This is the fixed base of a robot arm, one an arm, 3,000 a year. Datum: its top face, on the arm's axis.

Above sits the first joint. Its spigot is 113.94 mm across and 6.5 deep, and ten M6 screws on a 128 mm circle reach 8.9 mm into the foot. An M3 × 8 set screw at +y, 3.5 below the datum, enters the spigot radially. The joint is 150 mm across.

Below are four M8 bolts on a 170 mm circle at 45°, either into posts or into a machine bed. On a bed, two 8 mm dowels at 0° and 180° on that circle locate it.

A 9 mm supply cable enters at −y through an M16 gland, 19 mm across flats. Its sheath ends just inside the wall, and four loose cores turn up into the joint's centre. The earth core needs an M4 screw inside. The brake's slip tips the foot with 425 N m, up to 2,500 N at a bolt. Dust and splashes must stay out.

Everything but the holes is round, so I turn it from 6061-T6. The gland sets the height. Its axis lies 12.5 mm below the top and its 23 mm spot face ends at 24, so the bolting flange can begin at 25. With 13 mm of flange the foot is 38 high.

The flange is 190 mm across. A bolt's 2,500 N act 10 mm outside the 150 mm body, which gives about 22 MPa at the root over 40 mm of width.

The inside is a 114 mm room, which is the spigot's bore carried down, so the loose cores have space to turn upward. A 3 mm floor closes it against splashes. A ledge 28 mm below the top takes the earth screw's blind thread. The wall round the room is 18 mm thick, enough for the ten M6 threads and for the gland's seat.

The model, in CadQuery:

```python
"""Foot."""

import math
import cadquery as cq

FOOT_H, FOOT_D, FOOT_FLANGE, FOOT_FLOOR = 38, 190, 13, 3
FOOT_CIRCLE, FOOT_HOLE, FOOT_DOWEL = 170, 8.5, 8  # four M8 bolts and two dowels
GLAND_Z, GLAND_SEAT, GLAND_FACE = -12.5, 73.5, 23
EARTH_Z = -28
EARTH_LEDGE = 12
EARTH_ANGLE = 0
EARTH_THREAD = 6.5
PITCH = {2: 0.4, 2.5: 0.45, 3: 0.5, 4: 0.7, 5: 0.8, 6: 1, 8: 1.25, 16: 1.5}
HEX_HEAD = {3: (5.5, 2, 7, 0.5), 4: (7, 2.8, 9, 0.8), 6: (10, 4, 12, 1.6)}  # flats, height, washer, its thickness
KEYHOLES = 10
ALIGN_Z = -3.5
ALIGN_THREAD = 6
ALIGN_BORE = 4
LINK_SCREW, LINK_LENGTH, LINK_CIRCLE, LINK_RIM, LINK_PILOT = 6, 16, 128, 5.5, 114
LARGE_R = 75


def polar(radius, angle):
    return radius * math.cos(math.radians(angle)), radius * math.sin(math.radians(angle))


def circle_of(diameter, count, first=0):
    return [polar(diameter / 2, first + 360 * k / count) for k in range(count)]


def broken(profile):
    """A profile of (r, z) corners; a third number chamfers that corner."""
    points = []
    for before, corner, after in zip(profile[-1:] + profile[:-1], profile, profile[1:] + profile[:1]):
        if len(corner) == 2:
            points.append(corner)
            continue
        for other in (before, after):
            share = corner[2] / math.dist(corner[:2], other[:2])
            points.append((corner[0] + (other[0] - corner[0]) * share, corner[1] + (other[1] - corner[1]) * share))
    return points


def bores(points, z, diameter, depth):
    return cq.Workplane("XY", origin=(0, 0, z)).pushPoints(points).circle(diameter / 2).extrude(-depth)


def tap_drill(thread):
    return round(thread - PITCH[thread] + 0.001, 1 if thread > 3 else 2)


def tapped(points, z, thread, depth):
    """Blind threads, with the tap drill's hole two pitches further."""
    return bores(points, z, thread, depth).union(bores(points, z, tap_drill(thread), depth + 2 * PITCH[thread]))


def foot_profile():
    room, shelf = LINK_PILOT / 2, FOOT_FLANGE - FOOT_H
    return [(0, -FOOT_H), (FOOT_D / 2, -FOOT_H, 0.5), (FOOT_D / 2, shelf, 2), (LARGE_R, shelf, 1), (LARGE_R, 0, 0.4), (room, 0, 0.5),
            (room, EARTH_Z), (room - EARTH_LEDGE, EARTH_Z, 0.5), (room - EARTH_LEDGE, FOOT_FLOOR - FOOT_H), (0, FOOT_FLOOR - FOOT_H)]


LINK_THREAD = round(LINK_LENGTH - LINK_RIM - HEX_HEAD[LINK_SCREW][3] + 1.6 * PITCH[LINK_SCREW], 1)
EARTH_AT = polar((LINK_PILOT - EARTH_LEDGE) / 2, EARTH_ANGLE)

foot = cq.Workplane("XZ").polyline(broken(foot_profile())).close().revolve(360, (0, 0, 0), (0, 1, 0))

# the keyhole connection's tapped holes, and the alignment screw's hole
foot = foot.cut(tapped(circle_of(LINK_CIRCLE, KEYHOLES), 0, LINK_SCREW, LINK_THREAD))
align = cq.Workplane("XZ", origin=(0, LARGE_R + 1, ALIGN_Z))
foot = foot.cut(align.circle(ALIGN_BORE / 2).extrude(LARGE_R + 1 - LINK_PILOT / 2 - ALIGN_THREAD))
foot = foot.cut(align.circle(3 / 2).extrude(LARGE_R + 2 - LINK_PILOT / 2))

# bolts and dowels
foot = foot.cut(bores(circle_of(FOOT_CIRCLE, 4, 45), 0, FOOT_HOLE, FOOT_H + 1))
foot = foot.cut(bores(circle_of(FOOT_CIRCLE, 2), 0, FOOT_DOWEL, FOOT_H + 1))

# cable gland
gland = cq.Workplane("XZ", origin=(0, -GLAND_SEAT, GLAND_Z))
foot = foot.cut(gland.circle(GLAND_FACE / 2).extrude(6))
foot = foot.cut(gland.circle(16 / 2).extrude(-20))

# earth screw
foot = foot.cut(tapped([EARTH_AT], EARTH_Z, 4, EARTH_THREAD))

result = foot
```
